Design the bracket that joins a tilting robot head to its servo. There is one at each side of the servo, 40 a year in all.

Measured from the tilt axis:
- The servo's output discs, 20 mm across, face outward 20 mm from the centre plane. Each has two M3 threads, 3 mm deep, 7 mm ahead of and behind the axis.
- The head stands on an acrylic disc 3 mm thick, whose underside is 15.15 mm above the axis. It can be drilled anywhere from 25 to 45 mm off the centre plane, and screws are put in from above.
- Torque: 1 Nm in use and 2.9 Nm at stall. One side may have to take it all, as the other can be a free idler.
- The head tilts through 40 degrees. Beside the servo nothing lies within 18 mm of the axis.
- The acrylic must not be loaded at a single point.

Two faces at right angles have to be joined, and aluminium angle already has that shape. A 24 mm length is sawn from 25 x 20 x 2 mm section and drilled in a jig; nothing is bent, so the corner is square.

The 25 mm leg hangs down beside the servo's disc. Its two 3.4 mm holes are 15.15 mm below the corner, on the tilt axis, and about 8 mm of metal remains under them. At stall each screw takes 2,900 / 14 = 207 N. The leg's lower corners swing on a radius of 15.5 mm, inside the free 18 mm.

The 20 mm leg lies flat under the acrylic and spreads the load over 24 x 20 mm. Two M3 screws, 12 mm apart and 12 mm out from the corner, go through disc and leg into nuts. Stall puts about 240 N on each. With 2 mm of wall, an M3 x 5 screw still reaches the full 3 mm of thread in the servo's disc.

The part in CadQuery (millimetres):

```python
"""Head ear, drawn upside down: its corner is at the origin, the 25 mm leg points up, and the tilt axis runs along x at z = 15.15."""

import cadquery as cq

NECK_R = 190
HEAD_PLATE_T = 3
HEAD_PLATE_TOP = NECK_R + HEAD_PLATE_T
SERVO_H = 24.7
HORN_BOLT = 7
TILT_Z = HEAD_PLATE_TOP + SERVO_H / 2
EAR_L, EAR_H, EAR_W, EAR_T, EAR_BOLT = 24, 25, 20, 2, (12, 6)
DISC_Z = 220.5
SIDES = (-1, 1)
CLEAR = {2: 2.4, 2.5: 2.9, 3: 3.4, 4: 4.5, 5: 5.5, 6: 6.6}

part = (
    cq.Workplane("ZX")
    .polyline([(0, 0), (EAR_H, 0), (EAR_H, EAR_T), (EAR_T, EAR_T), (EAR_T, EAR_W), (0, EAR_W)])
    .close()
    .extrude(EAR_L / 2, both=True)
)

horn_holes = (
    cq.Workplane("YZ")
    .pushPoints([(s * HORN_BOLT, DISC_Z - TILT_Z) for s in SIDES])
    .circle(CLEAR[3] / 2)
    .extrude(EAR_T)
)
plate_holes = (
    cq.Workplane("XY")
    .pushPoints([(EAR_BOLT[0], s * EAR_BOLT[1]) for s in SIDES])
    .circle(CLEAR[3] / 2)
    .extrude(EAR_T)
)

result = part.cut(horn_holes).cut(plate_holes)
```
